Clamped between two flat steel plates by 510 N of springs, this disc stops a servo motor's shaft when power fails, and must hold at least 6.5 N m. From the shaft axis, the plates reach from a radius of 16 to 43 mm, and three fixed posts stand with their near sides at 34 mm; the shaft's hub is a hexagon 27 mm across flats, with its corners turned to 30.8 mm, on which the disc slides about 0.1 mm as the brake opens. Its thickness over the rubbing faces is 4.0 mm, each face within 0.02, because it sets the brake's air gap; it runs dry at up to 5,000 rpm, and 5,000 are made a year.

Torque comes from friction and radius, so the rubbing faces lie as far out as the posts allow: 50 to 66 mm in diameter, 1 mm clear of them. With a phenolic friction compound at 0.35, two faces give 2 × 0.35 × 510 N × 0.029 m = 10.4 N m. The requirement is still met at 0.22. Pressure is only 510 / 1,458 = 0.35 MPa.

The disc is hot-pressed in bakelite. The linings stand 0.4 mm proud on each side, so only these two rings need facing to thickness.

The hexagon is broached to 27.06 mm. That lets the disc slide, at the price of a little rotary play in the shut brake. The hub pushes close to the hexagon's corners, and a sharp corner in a brittle material cracks, so a round relief of 4 mm is moulded at each.

CAD program (CadQuery, mm):

```python
"""Friction disc. Its linings are faced, as they set the air gap, and its hexagon is broached."""

import math
import cadquery as cq

DRAFT = 1
DISC_T = 4
DISC_D, LINING_ID, LINING_H, DISC_PLAY = 66, 50, 0.4, 0.06  # the shaft rocks half a degree in the shut brake
DISC_RELIEF_D, DISC_RELIEF_PCD = 4, 33  # the hub bears close to the hexagon's corners, and round reliefs keep these from cracking
HUB_AF = 27


def rise(run, angle):
    return run * math.tan(math.radians(angle))


r, lining = DISC_D / 2, LINING_ID / 2
disc = (
    cq.Workplane("XZ")
    .polyline([(0, LINING_H), (lining - 1, LINING_H), (lining, 0), (r - rise(DISC_T, DRAFT), 0), (r, DISC_T), (lining, DISC_T),
               (lining - 1, DISC_T - LINING_H), (0, DISC_T - LINING_H)])
    .close()
    .revolve(360, (0, 0, 0), (0, 1, 0))
)
hexagon = cq.Workplane("XY").polygon(6, (HUB_AF + DISC_PLAY) / math.cos(math.radians(30))).extrude(DISC_T)
reliefs = (
    cq.Workplane("XY")
    .polarArray(DISC_RELIEF_PCD / 2, 0, 360, 6)
    .circle(DISC_RELIEF_D / 2)
    .extrude(DISC_T, taper=-DRAFT)
)

result = disc.cut(hexagon).cut(reliefs)
```
